A ball bearing has to be held true in the front bore of a small motor whose air gap is only 0.04 mm. All heights run from the bearing's inner end, z = 0, outward.

The bearing is Ø16 and 5 mm wide, with a Ø18 flange from z = 0 to 1.0. Its outer ring must stay tight, and must stand free above the motor's face at z = 3.6, where it centres the motor in its housing. The motor's bore is Ø20.00 in a hard moulding compound. It opens at z = 2.5 into a Ø22.2 recess that runs out to the face. A magnetised rotor turns below z = −0.4.

The bearing carries 58 N sideways, and a spring pushes it outward with 10 N. The motor is assembled at 20 °C and runs at about 95 °C. Make 200,000 a year.

What matters is that the bearing seat runs true to the spigot, so both are turned in one chucking. I use aluminium 6061-T6: it cuts fast, and being non-magnetic it does not draw flux from the rotor 0.4 mm away.

The spigot is Ø20.02, 0.02 mm tight in the bore, so no play is added to the air gap. The Ø22 head stops on the shoulder at z = 2.5 and leaves 0.1 mm all round for epoxy. Its top is at 3.3, which is 0.3 mm below the motor's face.

The seat is Ø15.985. Aluminium outgrows the steel ring by 11.5 × 10⁻⁶ × 16 × 75 = 0.014 mm, so at nominal sizes only about 0.001 mm of the 0.015 mm press is left when hot. The press alone would not keep every ring tight: bearings are made up to 0.008 mm under Ø16, so the smallest would sit about 0.007 mm loose when hot, and the bore's squeeze on the spigot wins back only part of that. So I also bond the ring into the seat, with a retaining compound good for 150 °C. It is cured at 100 °C, before the shaft goes in, so it sets while the gap is open; such compounds fill ten times as much. Back at 20 °C the aluminium closes on the film. The smallest ring may set up to 0.004 mm off centre, a tenth of the air gap. The compound goes thinly on the ring next to its flange, so the press wipes any excess back into the chamfer at the shoulder, away from the shields and from the free end that centres the motor. The joint is still to be tested at 95 °C. The bearing goes in from the inner end, where a Ø18.2 recess 1.0 mm deep takes its flange. The spring's push therefore ends on a shoulder and does not rely on the press.

CAD program (build123d, mm):

```python
"""Front carrier. z = 0 is its inner end; the bearing is pressed in from there until its flange stops."""

from build123d import *

SHEET = 0.5
REAR_H = 3.0
REAR_RINGS, POLE_SHEETS, FRONT_RINGS = 5, 16, 3  # yoke rings run on round the coil ends, which stand out a little beyond them
POLE_Z0 = REAR_H + REAR_RINGS * SHEET
POLE_L = POLE_SHEETS * SHEET
POLE_Z1 = POLE_Z0 + POLE_L
STACK_Z1 = POLE_Z1 + FRONT_RINGS * SHEET
BORE_D = 20.0
FLANGE_T = 2.5
BODY_L = STACK_Z1 + FLANGE_T
SHAFT_D = 5.0
FRONT_BEARING = (SHAFT_D, 16.0, 5.0, 7.6, 13.4, 3.2)  # F625ZZ, C3 play as both rings are pressed; its outer ring is the motor's pilot
BEARING_FLANGE_D, BEARING_FLANGE_T = 18.0, 1.0  # it carries the preload into the carrier
PILOT_H = 1.4
FRONT_BEARING_Z = BODY_L + PILOT_H - FRONT_BEARING[2]
HEAD_D = 22.0
EDGE = 0.3
SMALL_EDGE = 0.15
SPIGOT_D = BORE_D + 0.02  # tight, so it centres the bearing and keeps the epoxy from the air gap; 0.1 % of strain, 12 MPa in the compound
HEAD_T, CARRIER_SINK, RIM_D, RIM_STEP = 0.8, 0.3, 20.3, 0.15
CARRIER_Z0, CARRIER_Z1 = FRONT_BEARING_Z, BODY_L - CARRIER_SINK
RECESS_D = BEARING_FLANGE_D + 0.2
FRONT_SEAT_D = FRONT_BEARING[1] - 0.015  # pressed, and bonded with retaining compound cured at 100 C: the press alone is lost when hot


def profile(points):
    """Half of a round piece's section, as (radius, z)."""
    with BuildSketch(Plane.XZ) as section:
        Polygon(*points, align=None)
    return section.sketch


top, r, seat, head = CARRIER_Z1 - CARRIER_Z0, SPIGOT_D / 2, FRONT_SEAT_D / 2, HEAD_D / 2
rim, small, stop = top - RIM_STEP, SMALL_EDGE, BEARING_FLANGE_T
with BuildPart() as carrier:
    revolve(profile([(RECESS_D / 2, 0), (r - EDGE, 0), (r, EDGE), (r, top - HEAD_T), (head, top - HEAD_T),
                     (head, rim - small), (head - small, rim), (RIM_D / 2 + RIM_STEP, rim), (RIM_D / 2, top),
                     (seat + small, top), (seat, top - small), (seat, stop + EDGE), (seat + EDGE, stop), (RECESS_D / 2, stop)]), Axis.Z)

result = carrier.part
```
